Near each bow of an unmanned catamaran an instrument pole stands on a flat plate above a curved plastic deck. This piece fills the space between plate and deck and keeps the sea out of the opening under the plate.

Heights count down from the plate's underside, at the centre of the screw pattern.

- Plate: 180 x 230 mm, the long side fore and aft.
- Deck: 34 mm down on the centreline, about 57 mm down at 80 mm to either side. It rises aft by about 9 mm in 100.
- Four tubes, 20 mm across, on 100 x 150 mm. They carry the screws' preload and are potted in place with 1 mm all round.
- The pole's socket, 46 mm across, passes the centre through a 54 mm hole in the deck.
- A sponge gasket, 3 mm thick, is to be squeezed to 2 mm under the plate.
- Pole moment 150 N m; waves wash over it.
- 24 a year.

One face is flat and the other follows a deck that curves both ways. Milling that from a block would waste most of it, and 24 a year do not pay for a mould, so I print it in PA12 and paint it against the sun.

It is a walled ring of 160 x 210 mm, inside the plate's edge, with 4 mm walls bonded to the deck all round. That encloses the 54 mm hole. Four pillars of 29 mm surround the tubes, with 22 mm bores for the potting. Webs 4 mm thick tie the pillars to the side walls and, fore and aft, to each other, so the tubes are braced sideways under the pole's moment.

The plate lands on the tubes, whose tops are flush with the pillars. The rim lies 2 mm lower and is 10 mm wide, so the gasket is squeezed by exactly a third, however hard the screws are tightened. The underside is trimmed to the deck with 0.15 mm for adhesive.

The model, in CadQuery:

```python
"""Pole plinth."""

import math
import cadquery as cq

SIDES = (-1, 1)
SPONGE_GAP = 2


def corners(x, y):
    return [(i * x / 2, j * y / 2) for i in SIDES for j in SIDES]


SKIN = 3.1
BED = 0.15
POLE_Y = -1235
LINES = [(-2057, 470, 741, 13), (-1880, 433, 762, 45), (-1640, 398, 784, 81), (-1235, 363, 818, 125), (-700, 346, 872, 170), (-265, 343, 893, 185),
         (400, 343, 896, 187), (1000, 351, 870, 170), (1400, 375, 830, 142), (1750, 411, 782, 109), (1937, 440, 742, 88)]
SECTION = [(0.3, 0.992), (0.55, 0.968), (0.76, 0.9), (0.92, 0.77), (1, 0.58), (0.96, 0.4), (0.82, 0.23), (0.58, 0.095), (0.3, 0.025)]  # shares of half breadth and depth
STEM, STERN = (16, 30), (45, 45)  # depth of the rounding in plan, radius of the corners in profile
END_STATIONS, MID_STATIONS, GIRTH_POINTS = (*((0.5 + 0.28 * k) ** 2 for k in range(24)), 58, 70, 85, 104, 126, 155, 190, 240), 36, 24
BOLTS = corners(100, 150)  # four M10 at each foot
POLE_PLATE_Z = 855
POLE_PLINTH = (160, 210)
PLINTH_WALL = 4
PLINTH_RIM = 10
PLINTH_R = 16
DECK_TUBE_D = 20
PILLAR_D = 29
POT_PLAY = 2  # on the diameter: each of these tubes drops freely through its holes, is centred on the backing by a screw, and is potted


def line_slopes():
    rates = [[(v - u) / (b[0] - a[0]) for u, v in zip(a[1:], b[1:])] for a, b in zip(LINES, LINES[1:])]
    return [rates[0], *([2 * p * q / (p + q) if p * q > 0 else 0 for p, q in zip(a, b)] for a, b in zip(rates, rates[1:])), rates[-1]]


SLOPES = line_slopes()


def faired(y):
    """Keel, deck and half breadth at a station, on curves through the lines that never overshoot them."""
    k = min(max(sum(r[0] <= y for r in LINES) - 1, 0), len(LINES) - 2)
    h = LINES[k + 1][0] - LINES[k][0]
    t = (y - LINES[k][0]) / h
    return [(1 + 2 * t) * (1 - t) ** 2 * a + t * (1 - t) ** 2 * h * p + t * t * (3 - 2 * t) * b + t * t * (t - 1) * h * q for a, b, p, q in zip(LINES[k][1:], LINES[k + 1][1:], *SLOPES[k:k + 2])]


def unit_section():
    points = [cq.Vector(u, v, 0) for u, v in [(0, 1), *SECTION, (0, 0), *[(-u, v) for u, v in reversed(SECTION)]]]
    return cq.Edge.makeSpline(points * 3, parameters=[k / len(points) - 1 for k in range(3 * len(points))])


UNIT_SECTION = unit_section()


def skin_point(y, girth):
    """A point of the skin's inside. girth: 0 at the crown, 0.25 on the right side, 0.5 at the keel."""
    (keel, deck, half), p = faired(y), UNIT_SECTION.positionAt(girth % 1, mode="parameter")
    for end, (depth, corner) in ((LINES[0][0], STEM), (LINES[-1][0], STERN)):
        full = lambda reach: math.sqrt(1 - max(1 - abs(y - end) / reach, 0) ** 2)
        keel, deck, half = keel + corner * (1 - full(corner)), deck - corner * (1 - full(corner)), half * full(depth)
    return cq.Vector(half * p.x, y, keel + (deck - keel) * p.y)


def skin_normal(y, girth):
    return (skin_point(y, girth + 1e-4) - skin_point(y, girth - 1e-4)).cross(skin_point(y + 1e-2, girth) - skin_point(y - 1e-2, girth)).normalized()


def on_hull(y, girth, out):
    return skin_point(y, girth) + skin_normal(y, girth) * out


def hull_faces(out):
    """The right side of the hull and its two narrow end faces, so far outside the skin's inside."""
    bow, stern = LINES[0][0], LINES[-1][0]
    first, last = bow + END_STATIONS[-1], stern - END_STATIONS[-1]
    stations = [*(bow + d for d in END_STATIONS), *(first + (last - first) * k / MID_STATIONS for k in range(1, MID_STATIONS)), *(stern - d for d in reversed(END_STATIONS))]
    net = [[on_hull(y, k / GIRTH_POINTS / 2, out) for k in range(GIRTH_POINTS + 1)] for y in stations]
    for k, way in ((0, -1), (-1, 1)):
        net[k] = [cq.Vector(p.x, stations[k] + way * out, p.z) for p in net[k]]
    side = cq.Face.makeSplineApprox(net, tol=0.1, minDeg=3, maxDeg=3)
    ends = sorted(side.Edges(), key=lambda e: e.Length())[:2]
    stems = [cq.Edge.makeLine(e.startPoint(), e.endPoint()) for e in ends]
    return [side, *(cq.Face.makeFromWires(cq.Wire.assembleEdges(pair)) for pair in zip(ends, stems))]


def hull_body(out):
    faces = hull_faces(out)
    return cq.Solid.makeSolid(cq.Shell.makeShell([*faces, *(f.mirror("YZ") for f in faces)]))


def plinth_band(size, wide, top, depth):
    """A rounded rectangular ring, from its top downward."""
    plane = cq.Workplane("XY", origin=(0, 0, top))
    inside = plane.rect(size[0] - 2 * wide, size[1] - 2 * wide).extrude(-depth).edges("|Z").fillet(PLINTH_R - wide)
    return plane.rect(*size).extrude(-depth).edges("|Z").fillet(PLINTH_R).cut(inside)


def make_plinth():
    """A walled seat between the deck and a plate, which is bolted down on the tubes in its pillars. Its rim takes a gasket."""
    width = POLE_PLINTH[0]
    plane = cq.Workplane("XY")
    pillars = plane.pushPoints(BOLTS).circle(PILLAR_D / 2).extrude(-150)
    side_webs = (
        plane.pushPoints([(math.copysign((width / 2 + abs(x)) / 2 - 1, x), y) for x, y in BOLTS])
        .rect(width / 2 - BOLTS[-1][0] - 2, PLINTH_WALL)
        .extrude(-150)
    )
    long_webs = plane.pushPoints([(x, 0) for x, _ in BOLTS[::2]]).rect(PLINTH_WALL, 2 * BOLTS[-1][1]).extrude(-150)
    bores = plane.pushPoints(BOLTS).circle((DECK_TUBE_D + POT_PLAY) / 2).extrude(-150)
    return (
        plinth_band(POLE_PLINTH, PLINTH_WALL, 0, 150)
        .union(pillars)
        .union(side_webs)
        .union(long_webs)
        .cut(bores)
        .union(plinth_band(POLE_PLINTH, PLINTH_RIM, -SPONGE_GAP, PLINTH_WALL))
        .cut(plinth_band(POLE_PLINTH, PLINTH_RIM, 0, SPONGE_GAP))
        # trimmed to the skin's outside
        .cut(cq.Workplane(obj=hull_body(SKIN + BED)).translate((0, -POLE_Y, -POLE_PLATE_Z)), clean=False)
    )


result = make_plinth()
```
